- Holds a push-button box beside the base of a tabletop game.
- Datum: the front end of the base's side rail, on the axis of its top face. "Out" is away from the machine.
- Rail: 30 mm wide, 200 mm long, with a slot along the axis that takes M5 screws.
- Box: 196 mm along the rail, 80 mm across, its middle 102 mm back and 59 mm out. It stands on four feet, 12 mm across with 4.5 mm holes, spaced 140 mm along and 36 mm across.
- Below the rail's top face: 32 mm to the table. The box's cable leaves its rear end and drops behind the rail, not under the box.
- Load: players thump the buttons; 50 N down, anywhere on the box.
- One a year, in a hall, touched by visitors.

The box hangs beside the rail, so this is a short cantilever. At the box's outer edge 50 N acts 84 mm from the rail's edge: 4,200 N mm. A flat plate 200 mm long and 2 mm thick has 133 mm³, so it sees 32 MPa, or 63 MPa if a push at one end loads only half its length. It needs no folded edge, and the space below stays free.

304 stainless needs no paint where hands touch it. The plate is laser cut and deburred, 200 × 118 mm. It covers the rail's full width and reaches 4 mm past the box. Corners have a 3 mm radius.

Two 5.5 mm holes on the rail's axis are as far apart as they can sensibly be, 15 mm from each end, against twisting. Four 4.5 mm holes match the box's feet.

The model, in OpenSCAD:

```openscad
// Box plate. From the middle of the box above it.

$fn = 96;

// clearance holes, ISO 273
CLEAR_4 = 4.5;
CLEAR_5 = 5.5;
PROFILE = 30;
BASE_W = 300;
BASE_D = 200;
SIDE_RAIL_Y = (BASE_W - PROFILE) / 2;
BOX_X = -102;
BOX_Y = -194;
BOX_FOOT_PITCH = [140, 36];
BOX_PLATE_W = 118;
BOX_PLATE_T = 2;
BOX_PLATE_Y = PROFILE - BASE_W / 2 - BOX_PLATE_W / 2;
BOX_PLATE_SCREWS = [-PROFILE / 2, PROFILE / 2 - BASE_D];  // front and rear, from the rail's front end
CORNER_R = 3;

module rounded_rectangle(w, d, r) {
    offset(r = r)
        square([w - 2 * r, d - 2 * r], center = true);
}

linear_extrude(height = BOX_PLATE_T)
    difference() {
        translate([-BASE_D / 2 - BOX_X, BOX_PLATE_Y - BOX_Y])
            rounded_rectangle(BASE_D, BOX_PLATE_W, CORNER_R);
        for (x = BOX_PLATE_SCREWS)
            translate([x - BOX_X, -SIDE_RAIL_Y - BOX_Y])
                circle(d = CLEAR_5);
        for (x = [-1, 1], y = [-1, 1])
            translate([x * BOX_FOOT_PITCH[0] / 2, y * BOX_FOOT_PITCH[1] / 2])
                circle(d = CLEAR_4);
    }
```
